- Covers the controls of a robotic lawn mower. It keeps off sun and most rain; the controls have their own seals. 8,000 a year.
- Datum: the hinge pin's axis, across the front of the opening. The pin is 3 mm thick and held by two ears, 62.5 to 64 mm either side of the centreline. The ears belong to a bracket, whose front edge, 3.5 mm ahead of the pin and 14 to 15.5 below it, stops the open lid. The well's side walls stand at about 69.
- The opening runs from 19.5 mm ahead of the pin to 223 behind it, 139 wide in front and 160 at the rear. The surrounding surface rises from 8 mm above the pin in front to 25.5 at the rear. From about 20 mm behind the pin, a ledge 2.6 mm below that surface runs round the sides and the rear and carries the closed lid.
- Below it, 71.5 mm behind the pin on the centreline, a 12 mm tube reaches 19 mm above the pin.
- Two 6 x 3 magnets in the well, 202 behind and 60 to each side, have their faces 16.5 above the pin.
- Opens 100 degrees by hand, with wet gloves, and comes off without tools.

The lid continues the body's surface as a 2.5 mm polycarbonate moulding. At that thickness its underside would hit the tube by about 4 mm, so a central panel is raised by 6 mm and clears it by about 1.5.

At the rear a hollow grip stands about 17 mm proud, because a flush edge gives a glove no hold. Two bosses carry magnets that stop 1.5 mm short of those in the well. They pull without touching.

Each ear of the hinge sits between two knuckles, almost 4 mm wide, with just under 0.5 mm on each side, which also locates the lid sideways. The knuckles clip over the pin through a 2.3 mm throat. A slit reaching 7 mm above the pin lets both arms spring 0.35 mm: 1.5 × 2.7 × 0.35 / 8² is about 2% strain, which polycarbonate takes for an occasional removal. The pin seats lie across the mould's opening direction, so they are formed by a slide from each side.

CAD program (CadQuery, mm):

```python
"""Lid. x runs forward and z up; the brief's datum, the hinge pin's axis, lies at x = 208, z = 239.5. Two knuckles straddle each ear of the bracket. Pushed when open, the lid bears on the bracket's front edge and on the well's rim, not on its knuckles."""

import math
import cadquery as cq

SIDES = (1, -1)
HOOD = [(-100, 86, 265), (-15, 83, 265), (65, 79, 262), (145, 76, 256), (224, 73, 248), (290, 68, 240), (350, 63, 230), (420, 58, 213)]
HOOD_FLANK = 30
LID_REAR_X, LID_FRONT_X, LID_REAR_Y, LID_FRONT_Y, LID_T = -14, 224, 79, 68, 2.5
LID_PANEL, LID_PANEL_RISE = [(14, 43, 4), (203, 36, 4)], 6
GRIP, GRIP_Z = [(-11, 31, 9), (30, 29, 9)], 281
HINGE_X = 208
HINGE_Z = 239.5
HINGE_Y = 64.3
HINGE_R = 3.5
HINGE_W = 4
HINGE_PIN = 3
SNAP_THROAT = 2.3
SNAP_MOUTH = 4.2
SNAP_SLIT = 1.6
SNAP_ARM = 7
BRACKET_Y = HINGE_Y - 0.3
BRACKET_T = 1.5
KNUCKLE_Y = BRACKET_Y - BRACKET_T - 0.3 - HINGE_W
MAGNETS = [(6, 60 * s) for s in SIDES]
MAGNET = (6, 3)
MAGNET_Z = 256
MAGNET_GAP = 1.5


def tan(degrees):
    return math.tan(math.radians(degrees))


def both(half):
    return [*half, *((x, -y, r) for x, y, r in reversed(half) if y)]


def box_plan(x0, x1, y0, y1, r=0):
    return [(x0, y0, r), (x1, y0, r), (x1, y1, r), (x0, y1, r)]


def outline(plan, z=0, inset=0):
    """The closed wire of a plan, at height z, moved inward by inset."""
    if sum(a[0] * b[1] - a[1] * b[0] for a, b in zip(plan, plan[1:] + plan[:1])) < 0:
        plan = plan[::-1]
    spots, corners, edges = [cq.Vector(x, y, z) for x, y, _ in plan], [], []
    for k, spot in enumerate(spots):
        come = (spot - spots[k - 1]).normalized()
        go = (spots[(k + 1) % len(spots)] - spot).normalized()
        turn = math.atan2(come.cross(go).z, come.dot(go))
        inward = cq.Vector(0, 0, 1).cross(come + go).normalized()
        spot = spot + inward * (inset / math.cos(turn / 2))
        r = max(plan[k][2] - math.copysign(1, turn) * inset, 0.6) if plan[k][2] else 0
        reach = r * math.tan(abs(turn) / 2)
        middle = spot + inward * math.copysign(r / math.cos(turn / 2) - r, turn)
        corners.append((spot - come * reach, middle, spot + go * reach, r))
    for (start, middle, end, r), following in zip(corners, corners[1:] + corners[:1]):
        if r:
            edges.append(cq.Edge.makeThreePointArc(start, middle, end))
        edges.append(cq.Edge.makeLine(end, following[0]))
    return cq.Wire.assembleEdges(edges)


def prism(plan, z0, z1, draft=0, inset=0):
    """A plan at z0 carried to z1; a positive draft narrows it on the way."""
    base = outline(plan, z0, inset)
    if not draft:
        solid = cq.Solid.extrudeLinear(base, [], cq.Vector(0, 0, z1 - z0))
    else:
        solid = cq.Solid.makeLoft([base, outline(plan, z1, inset + abs(z1 - z0) * tan(draft))], True)
    return cq.Workplane(obj=solid)


def cone(x, y, z0, z1, d, draft):
    """A round of diameter d at z0 carried to z1; a positive draft narrows it on the way."""
    height = abs(z1 - z0)
    return cq.Workplane(obj=cq.Solid.makeCone(
        d / 2, d / 2 - height * tan(draft), height, cq.Vector(x, y, z0), cq.Vector(0, 0, math.copysign(1, z1 - z0))
    ))


def across(view, y0, y1):
    """A side view of (x, z, corner radius) carried from y0 to y1."""
    return prism(view, -y0, -y1).rotate((0, 0, 0), (1, 0, 0), 90)


def ridge(rows, floor):
    """A smooth solid along x through rows of (x, [(y, z, corner radius), ...]), each the left half of a roof line."""
    place = cq.Location(cq.Plane.named("YZ"))
    sections = []
    for x, line in rows:
        edge_y = line[-1][0]
        section = [(edge_y, floor, 0), *line[::-1], *((-y, z, r) for y, z, r in line), (-edge_y, floor, 0)]
        sections.append(outline(section, x).moved(place))
    return cq.Workplane(obj=cq.Solid.makeLoft(sections))


def hood(sink):
    narrow = sink * tan(HOOD_FLANK / 2)
    return ridge([(x, [(y - narrow, z - sink, 10), (y + 110 - narrow, z - sink - 110 * tan(HOOD_FLANK), 0)]) for x, y, z in HOOD], 45)


def hinge_lug(y, root_z):
    """A rounded lug about the lid's axis that starts at y and stands on root_z."""
    way = math.copysign(1, HINGE_Z - root_z)
    tip, spread = HINGE_Z + way * HINGE_R, abs(HINGE_Z - root_z) * tan(1)
    view = [
        (HINGE_X - HINGE_R - spread, root_z, 0),
        (HINGE_X + HINGE_R + spread, root_z, 0),
        (HINGE_X + HINGE_R, tip, HINGE_R - 0.1),
        (HINGE_X - HINGE_R, tip, HINGE_R - 0.1),
    ]
    sides = prism(box_plan(HINGE_X - 9, HINGE_X + 9, y, y + HINGE_W), tip + way, root_z - way, -0.6, 0.2)
    return across(view, y - 1, y + HINGE_W + 1).intersect(sides)


def hinge_hole(d, y0, y1):
    return cq.Workplane("XZ", origin=(HINGE_X, y0, HINGE_Z)).circle(d / 2).extrude(y0 - y1)


def hinge_clip(y0, y1):
    """The pin's seat, with a flared throat under it and a slit above it that lets both arms spring."""
    half = [
        (-HINGE_R - 0.5, SNAP_MOUTH / 2, 0),
        (-1.6, SNAP_THROAT / 2, 0),
        (0, SNAP_THROAT / 2, 0),
        (0, SNAP_SLIT / 2, 0),
        (SNAP_ARM, SNAP_SLIT / 2 - 0.1, 0.6),
    ]
    view = [(HINGE_X + dx, HINGE_Z + dz, r) for dz, dx, r in both(half)]
    return across(view, y0, y1).union(hinge_hole(HINGE_PIN, y0, y1))


def magnet_seat(x, y, mouth):
    return cone(x, y, mouth + MAGNET[1], mouth - 1, MAGNET[0] + 0.1, -0.6)


def lid_body(inset):
    """The grip's root is rounded by half the wall."""
    grip = prism(both(GRIP), GRIP_Z - inset, 255, -12, inset * 0.8 + 3.5)
    grip = grip.edges(">Z").fillet(4 - inset)
    root = cq.selectors.BoxSelector((-30, -45, 250), (50, 45, 273), boundingbox=True)
    plain, raised = (
        hood(inset - rise).union(grip).edges(root).fillet(LID_T / 2 + inset)
        for rise in (0, LID_PANEL_RISE)
    )
    return plain.union(raised.intersect(prism(both(LID_PANEL), 240, 278, 14, inset)))


lid_plan = both([(LID_REAR_X, LID_REAR_Y, 3), (LID_FRONT_X, LID_FRONT_Y, 3)])
lugs = hinge_lug(KNUCKLE_Y, HINGE_Z + 9.5).union(hinge_lug(HINGE_Y, HINGE_Z + 9.5))
clip = hinge_clip(KNUCKLE_Y - 1, HINGE_Y + HINGE_W + 1)

lid = (
    lid_body(0)
    .intersect(prism(lid_plan, 230, 290))
    .cut(lid_body(LID_T))
    .union(lugs.mirror("XZ", union=True))
    .cut(clip.mirror("XZ", union=True))
)
for x, y in MAGNETS:
    lid = lid.union(cone(x, y, MAGNET_Z + MAGNET_GAP, HOOD[1][2] - LID_T, MAGNET[0] + 3.4, -1))
    lid = lid.cut(magnet_seat(x, y, MAGNET_Z + MAGNET_GAP))

result = lid
```
